When a cassette is set down, its stage must push a locking comb up by 5 mm. This part passes on the push. Measure inward from the side plate's outer face and up from the seating edge, cassette standing.

- Comb: lower end at height 5, 13 wide, 4.9 thick, centred 9.55 in, with an M3 thread up its middle.
- Spring: 4 across, centred 3.5 in, lower end at height 4, pushes down with 6 N.
- Side plate: notch 17 wide and 7 high; the part may rise 1 in it.
- Narrow stages begin 40.7 in. A locating block's corner is 66.7 in, 17 behind the comb's centre line.
- Base underside: height 14.
- Cassette below, when stacked: its comb, of the same section and position, stands up 1.5.

The cassette is also slid backwards onto shelves with the comb down. Dry sliding, cleanroom. 600 a year.

The sole has to be flush with the seating edge and reach a stage that starts 40.7 in. I make it 62 long, which gives 21 of overlap and stays short of the block, and 6 high, so it can rise 1 under the notch's roof.

For the shelf, the inner part widens 9 rearward with a 30 degree ramp underneath. That ramp is 5.2 high, more than the 5 the foot hangs down, so the shelf's edge meets a slope. In the notch the foot is only 12 wide.

A groove 1 deep takes the comb's end and stops the foot turning on its single screw. Below it an arch 7 wide and 2 high clears the comb of the cassette underneath, and the low screw head is sunk above that arch. The spring stands in a 4.5 bore that leaves 4 of floor.

It is milled from 6061-T6 flat bar and hard anodised against wear on the stage.

The part in OpenSCAD (millimetres):

```openscad
// Foot. x runs in from the cassette's outer face. The comb's leg stands in the groove on top.

$fn = 96;
eps = 0.01;

SIDE_T = 12;
PLAY = 0.1;
CLEAR = 3.4;
CBORE_D = 6.5;
LOW_HEAD_H = 1.3;
LEAD_ANGLE = 30;
LEAD_SLOPE = tan(LEAD_ANGLE);
COMB_Z = 5;
LEG_T = 4.9;
LEG_IN = SIDE_T - LEG_T / 2;
FOOT_L = 62;
FOOT_W = 12;
FOOT_H = 6;
FOOT_R = 3.5;
SKID_START = 20;  // a ramp at its rear rides up over the edge of a shelf
SKID_W = 9;
ARCH_W = 7;  // clears the comb of the cassette below
ARCH_H = 2;
FOOT_SEAT = ARCH_H + LOW_HEAD_H;
SPRING_BORE = 4.5;  // seated in the foot and in the side plate
SPRING_IN = 3.5;
SPRING_Z = 4;

function about(centre, width) = [centre - width / 2, centre + width / 2];

width = about(0, FOOT_W);

// Rounds the outer and inner corners of a 2D shape.
module rounded(radius) {
    offset(r = -radius) offset(r = 2 * radius) offset(delta = -radius) children();
}

// A box between three pairs of limits.
module cut_box(x, y, z) {
    translate([x[0], y[0], z[0]])
        cube([x[1] - x[0], y[1] - y[0], z[1] - z[0]]);
}

module bore(at, d, depth) {
    translate(at) cylinder(d = d, h = depth);
}

module foot_outline() {
    rear = width[0];
    front = width[1];
    polygon([[0, rear], [SKID_START, rear], [SKID_START, rear - SKID_W], [FOOT_L, rear - SKID_W],
             [FOOT_L, front], [0, front]]);
}

module skid_ramp() {
    reach = SKID_W + eps;
    translate([-eps, width[0], 0])
        rotate([90, 0, 90])
            linear_extrude(FOOT_L + 2 * eps)
                polygon([[0, 0], [-reach, reach * LEAD_SLOPE], [-reach, -eps], [0, -eps]]);
}

module foot() {
    across = about(0, FOOT_W + 2 * eps);
    difference() {
        linear_extrude(FOOT_H) rounded(FOOT_R) foot_outline();
        skid_ramp();
        cut_box(about(LEG_IN, LEG_T + 2 * PLAY), across, [COMB_Z, FOOT_H + eps]);
        cut_box(about(LEG_IN, ARCH_W), across, [-eps, ARCH_H]);
        bore([LEG_IN, 0, -eps], CLEAR, FOOT_H + 2 * eps);
        bore([LEG_IN, 0, -eps], CBORE_D, FOOT_SEAT + eps);
        bore([SPRING_IN, 0, SPRING_Z], SPRING_BORE, FOOT_H);
    }
}

foot();
```
